- Permanent pivot between two wooden members of a folding outdoor chair. Four per chair, 80,000 a year.
- Datum: outer face of the outer member. From there inward: 20 mm of wood, a 1.6 mm spacer washer, then a second 20 mm member.
- Holes in the wood are 6.5 mm. The spacer's bore is 6.4 mm.
- The second member has a recess in its far face, 16 mm wide and 3.5 mm deep. A washer of 5.3 mm bore, 15 mm outside and 1.2 mm thick lies in it.
- Nothing may stand out of that recess, even with the stack pushed together.
- The wood can swell 0.7 mm across the stack, and the joint must still turn freely.
- Test load: 1.45 kN across the pivot.
- Showers and damp air; bare skin and clothes touch the outside.

Swelling wood must not tighten the joint, so the rivet sets its own length with a shoulder. Wood and spacer between head and washer total 20 + 1.6 + 16.5 = 38.1 mm. The shoulder is 39.0 mm from the head, leaving 0.9 mm of float.

Beyond it, a 5 mm tail passes through the washer. A 3.2 mm hollow, 2.5 mm deep, lets the end roll out to 8 mm and clinch the washer on the shoulder instead of on the wood. The rolled end reaches 41.2 mm, which is 0.4 mm inside the recess with the stack pushed together.

The 6 mm shank fits both bores and sees 1,450 / 28.3 = 51 MPa in shear. Outside, a thin 15 mm flange spreads the bearing, and a low dome rises to 2.5 mm.

Soft C10C steel suits cold heading at this volume and rolls over without hard force. Zinc plating protects it from showers.

CAD program (FreeCAD, mm):

```python
"""Rivet. As set: the head bears on z = 0, and the hollow tail is rolled over its washer."""

import math

import FreeCAD as App
import Part
from FreeCAD import Vector

THICK = 20
RIVET_D = 6
HEAD_D, HEAD_RIM, DOME_D, HEAD_H = 15, 1.2, 9, 2.5
ROLL_D, ROLL_H, TAIL_BORE = 8, 1, 3.2
TAIL_D, TAIL_DEPTH = 5, 2.5
SPACER_T = 1.6
WASHER_T = 1.2
RECESS_DEPTH = 3.5
END_FLOAT = 0.9  # room for the wood to swell
GRIP = 2 * THICK + SPACER_T - RECESS_DEPTH + END_FLOAT

shank, tail, bore, roll, end = RIVET_D / 2, TAIL_D / 2, TAIL_BORE / 2, ROLL_D / 2, -GRIP - WASHER_T

# the dome is a spherical cap, level at its crown
dome_h = HEAD_H - HEAD_RIM
dome_r = ((DOME_D / 2) ** 2 + dome_h**2) / (2 * dome_h)
half_angle = math.atan2(dome_h, DOME_D / 2)
dome_mid = Vector(dome_r * math.sin(half_angle), 0, HEAD_H - dome_r * (1 - math.cos(half_angle)))

hollow = Part.makePolygon([
    Vector(bore, 0, end),
    Vector(bore, 0, end + TAIL_DEPTH),
    Vector(0, 0, end + TAIL_DEPTH),
    Vector(0, 0, HEAD_H),
])
dome = Part.Arc(Vector(0, 0, HEAD_H), dome_mid, Vector(DOME_D / 2, 0, HEAD_RIM)).toShape()
outside = Part.makePolygon([
    Vector(DOME_D / 2, 0, HEAD_RIM),
    Vector(HEAD_D / 2, 0, HEAD_RIM),
    Vector(HEAD_D / 2, 0, 0),
    Vector(shank, 0, 0),
    Vector(shank, 0, -GRIP),
    Vector(tail, 0, -GRIP),
    Vector(tail, 0, end),
    Vector(roll, 0, end),
])
rolled = Part.Arc(
    Vector(roll, 0, end), Vector((roll + bore) / 2, 0, end - ROLL_H), Vector(bore, 0, end)
).toShape()

profile = Part.Face(Part.Wire(hollow.Edges + [dome] + outside.Edges + [rolled]))
result = profile.revolve(Vector(0, 0, 0), Vector(0, 0, 1), 360)
Part.show(result)
```
